Each of two gear cases on a robot's shoulder has a 130 mm service opening that must be closed oil-tight; that makes 2,000 covers a year. Around the opening is a flat land 230 mm across, with a groove for an O-ring of 170 mm bore and 3.5 mm cord. Three M6 threads lie on a 150 mm circle at 10°, 130° and 250°, counted from forward toward up. A breather with an M10 x 1 thread goes in at 75 mm radius and 70°, where the casting has only a clearance hole. It opens at 0.2 bar. Both cases have the same pattern seen from the robot's right, so one cover is seen from behind.

A flat disc serves both cases, because turning it over gives the mirrored pattern. It is laser-cut from 3 mm DC01 sheet and painted.

At 200 mm it covers the O-ring's groove, which reaches to about 179 mm, with 10 mm to spare all round. Inside pressure of 0.2 bar pushes with 0.02 × π/4 × 173.5² = 470 N, or about 160 N on each screw.

The three 6.6 mm screw holes lie inside the O-ring, on the oil side, so each needs a sealing washer under its head. The breather's hole is tapped M10 x 1, drawn at its full 10 mm, and the sheet gives it three turns. The ring is pressed between screws 130 mm apart, so the first covers should be watched for weeping there.

CAD program (build123d, mm):

```python
"""Round cover."""

import math
from build123d import *

def polar(radius, angle, about=(0, 0)):
    return (about[0] + radius * math.cos(math.radians(angle)), about[1] + radius * math.sin(math.radians(angle)))


def ring(circle, count, first=0, about=(0, 0)):
    return [polar(circle / 2, first + 360 * k / count, about) for k in range(count)]


CLEAR = {3: 3.4, 4: 4.5, 5: 5.5, 6: 6.6, 8: 9}
SHEET = 3
LID_D = 200
LID_SPOTS = ring(150, 3, 10)
VENT_AT = polar(75, 70)


def belt(circles):
    """For each circle of an outline: centre, radius, the angle at which the belt meets it, and how far it wraps."""
    leaves = [math.degrees(math.atan2(b[1] - a[1], b[0] - a[0]) - math.acos((a[2] - b[2]) / math.dist(a[:2], b[:2]))) for a, b in zip(circles, circles[1:] + circles[:1])]
    return [(c[:2], c[2], meets, (goes - meets) % 360 if c[2] > 0 else -((meets - goes) % 360)) for c, meets, goes in zip(circles, leaves[-1:] + leaves, leaves)]


def outline(circles, grow=0):
    arcs = [[polar(r + grow, meets + wrap * k / 2, at) for k in range(3)] for at, r, meets, wrap in belt(circles)]
    return Face(Wire([edge for arc, after in zip(arcs, arcs[1:] + arcs[:1]) for edge in (Edge.make_three_point_arc(*arc), Edge.make_line(arc[2], after[0]))]))


shape = LID_D
thickness = SHEET
holes = [(CLEAR[6], LID_SPOTS), (10, [VENT_AT])]
windows = ()
plane = Plane.XY

with BuildPart() as piece:
    with BuildSketch(plane):
        add(outline(shape)) if isinstance(shape, list) else Circle(shape / 2)
        for d, spots in holes:
            with Locations(*spots):
                Circle(d / 2, mode=Mode.SUBTRACT)
        for window in windows:
            add(outline(window), mode=Mode.SUBTRACT)
    extrude(amount=thickness)

result = piece.part
```
